- In the short-circuit release of an 80 A breaker, this part guides a steel plunger inside the coil and insulates the coil from it.
- Datum: the coil's axis, and the underside of the steel yoke's upper leg.
- It stands between that leg and a case rib 21.1 mm below.
- Around it: the coil, 9.8 mm inside, and a 9.3 mm hole in the yoke's lower leg. This leg is 1.5 mm thick and tilts by 4°; on the axis its underside lies 17.4 mm below the datum.
- From above, a fixed core 7.1 mm across reaches 4 mm down into it.
- The plunger is 6.8 mm across and 11.9 mm long. At rest its lower end must lie 19.9 mm below the datum; it then has 4 mm of stroke up to the core.
- A 1.3 N spring presses the plunger down.
- The less space between yoke and plunger, the stronger the pull.
- 200,000 are needed a year, for use at -5 to 40 °C.

A thin cup does the whole job: its bore guides the plunger and its floor sets the stroke. It is moulded in PBT-GF30 V0, which insulates the steel inside from the coil.

The outside is 9.0 mm, which leaves 0.4 mm at each side in the coil. In the yoke's hole it leaves 0.15 mm, but only (9.3 × cos 4° − 1.5 × sin 4° − 9.0) / 2 = 0.09 mm in the direction in which the leg tilts. The wall is only 0.8 to 1.0 mm, because every tenth widens the magnetic gap. As built, that gap is (9.3 − 6.8) / 2 = 1.25 mm.

The length is 20.9 mm, so it has 0.2 mm of play between yoke and rib. The spring presses plunger and cup down onto the rib, so the floor is 1.2 mm thick: the plunger's end then rests 21.1 − 1.2 = 19.9 mm below the yoke. A floor of 1.0 mm would put it there only while the cup is up against the yoke. On the rib the end would rest at 21.1 − 1.0 = 20.1 mm, 0.2 mm too low, and the stroke would grow to 4.2 mm.

A slide forms the bore, which narrows from 7.4 mm at the top to 7.0 mm at the floor so that the slide can be drawn. That still leaves about 0.1 mm round both the core and the resting plunger. The mould parts along the axis, so the outside needs no taper. A 10 mm collar lies just under the yoke's lower leg.

CAD program (build123d, mm):

```python
"""Bobbin, open end up, drawn up against the yoke; at rest on the rib it lies 0.2 mm lower.
As drawn, its underside is at z = 0, and the datum, the underside of the yoke's upper leg, at z = 20.9.
YOKE_LO, YOKE_HI, BOBBIN_Z and PLUNGER_Z are heights in the breaker, where the bobbin's underside is at 21.5."""

from build123d import *

DRAFT = 0.6
PLAY = 0.2  # of the bobbin, between yoke and rib
YOKE_LO, YOKE_HI, BOBBIN_D, BORE, BOBBIN_Z = 24.5, 43.9, 9, 7.4, 21.5
YOKE_T = 1.5  # thickness of the steel yoke
PLUNGER_Z = BOBBIN_Z + 1


def pull(amount, mode=Mode.ADD):
    """Extrudes the last sketch with the mould's draft."""
    plane = BuildPart._get_context().pending_face_planes[0]
    way = plane.z_dir * (1 if amount > 0 else -1)
    add([solid.draft([f for f in solid.faces() if abs(f.normal_at().dot(way)) < 0.01],
                     Plane(plane.origin, z_dir=way), DRAFT)
         for solid in extrude(amount=amount, dir=plane.z_dir, mode=Mode.PRIVATE).solids()], mode=mode)


def make_round(*steps, hole=0, floor=0):
    """Steps (diameter, length) along z, with a hole from floor to the top."""
    with BuildPart() as piece:
        z = 0
        for d, length in steps:
            with BuildSketch(Plane.XY.offset(z)):
                Circle(d / 2)
            extrude(amount=length)
            z += length
        if hole:
            with Locations((0, 0, z)):
                Hole(hole / 2, z - floor)
    return piece.part


top = YOKE_HI - YOKE_T
with BuildPart() as bobbin:
    add(make_round((BOBBIN_D, YOKE_LO - BOBBIN_Z - 1), (BOBBIN_D + 1, 1), (BOBBIN_D, top - YOKE_LO)))
    with BuildSketch(Plane.XY.offset(top - BOBBIN_Z)):
        Circle(BORE / 2)
    pull(PLUNGER_Z + PLAY - top, Mode.SUBTRACT)  # the plunger is at PLUNGER_Z once the bobbin rests on the rib

result = bobbin.part
```
